On a pipe robot, a high-pressure water hose has to slide lengthwise each time the head pitches. We need a guide that keeps it in place on top of the suction hose without gripping it.

Take the suction hose's axis as the datum, right and up. That hose is 90 mm across. The water hose is 21 mm across and runs parallel to it at (50, 68). A drain hose, also 21 mm, lies at (26, 50) and must stay free.

Two cable ties, 7.6 mm wide and 18 mm apart, go round the suction hose and the guide. They must not slip off.

The water hose has its end fittings on already, so it can't be threaded through. It leaves the guide at a slant. Nothing may rise more than 92 mm above the datum. Wet and sandy; 30 a year.

The hose can't be threaded in, so the guide is an open ring with a 19 mm mouth. The 21 mm hose snaps through it and then can't fall out.

Inside, the throat is 25 mm wide, which leaves 4 mm of play for sand. It widens to 33 mm at both ends along a curve of 30 mm radius, so a slanting hose meets no edge.

A saddle below fits the suction hose and is hollowed out round the drain hose. The ring is 36 mm across and 30 mm long. A rim at each end leaves 26 mm between them, just enough for both ties. They pull on the ring and not on the water hose, but the ring is open: 50 N in each tie bends its free lip in by about 4 mm, which is all the play, and a harder pull grips the hose. So the ties are drawn up only until the mouth has closed from 19 to 17 mm: that takes about 25 N in each and leaves the water hose 2 mm of play. The rims top out at 87.5 mm.

At (26, 50) the drain hose isn't free. Its axis is 30 mm from the water hose's there, and the rim's 19.5 mm and its own 10.5 mm use that up. So its designer is asked to lead it past the guide at (20, 53), 3.5 mm clear of the rims and about 2 mm under the ties, and the hollow is made for it there. The guide mustn't be made before that move is settled: left at (26, 50), the drain hose would run 3 mm into the saddle.

The saddle reaches under the drain hose, with a corner at (18, 36). With that corner at (30, 26), its foot ends 6 mm short of the line along which the ties pull, and the guide tips onto the drain hose. Now the foot reaches 5 mm past that line.

Saddle, bell mouths and snap opening would need an awkward mould. At 30 a year, nylon powder printing makes them in one piece, and PA12 is tough and slides well when wet.

CAD program (OpenSCAD, mm):

```openscad
// Hose guide. A bell-mouthed ring on a saddle, about the suction hose's axis. The water hose is snapped in through its mouth; two ties hold the guide and, drawn up only lightly, don't squeeze the hose.

$fn = 96;
eps = 0.01;

SUCTION_D = 90;
DRAIN_D = 21;
FRONT_BUNDLE_DRAIN = [20, 53];  // the drain is led past here, clear of the guide's rims
FRONT_BUNDLE_WATER = [50, 68];
HOSE_GUIDE_D = 36;  // the water hose slides in a guide under the front ties
HOSE_GUIDE_BORE = 25;
HOSE_GUIDE_MOUTH = 19;
HOSE_GUIDE_L = 30;

x = FRONT_BUNDLE_WATER[0];
y = FRONT_BUNDLE_WATER[1];
r = HOSE_GUIDE_D / 2;
bore = HOSE_GUIDE_BORE / 2;
end = HOSE_GUIDE_L / 2;

// A section that is the same at both ends, from the points of its upper half.
function both_ends(half) =
    concat(half, [for (i = [len(half) - 1 : -1 : 0]) [half[i][0], -half[i][1]]]);

module foot() {
    linear_extrude(HOSE_GUIDE_L, center = true)
        difference() {
            // the foot reaches past the ties' line of pull, so that the guide doesn't tip
            polygon([[x - 12, y - 4], [18, 36], [40, 10], [x + 15, y - 8]]);
            circle(d = SUCTION_D, $fn = 192);
            translate(FRONT_BUNDLE_DRAIN)
                circle(DRAIN_D / 2 + 3.5);
        }
}

module bell_mouth() {
    flare = 4;
    arc_r = (end * end + flare * flare) / (2 * flare);
    arc_a = asin(end / arc_r);
    steps = 32;
    rotate_extrude()
        polygon(concat(
            [[0, end + eps], [0, -end - eps], [bore + flare, -end - eps]],
            [for (i = [0 : steps])
                let (a = 180 + arc_a - 2 * arc_a * i / steps)
                [bore + arc_r + arc_r * cos(a), arc_r * sin(a)]],
            [[bore + flare, end + eps]]
        ));
}

difference() {
    union() {
        foot();
        translate([x, y, 0])
            rotate_extrude()
                polygon(both_ends([[r, end - 2], [r + 1.5, end - 2], [r + 1.5, end], [0, end]]));  // the two rims keep the ties on
    }
    translate([x, y, 0]) {
        bell_mouth();
        rotate([0, 0, 160])
            translate([0, -HOSE_GUIDE_MOUTH / 2, -end - eps])
                cube([HOSE_GUIDE_D, HOSE_GUIDE_MOUTH, HOSE_GUIDE_L + 2 * eps]);
    }
}
```
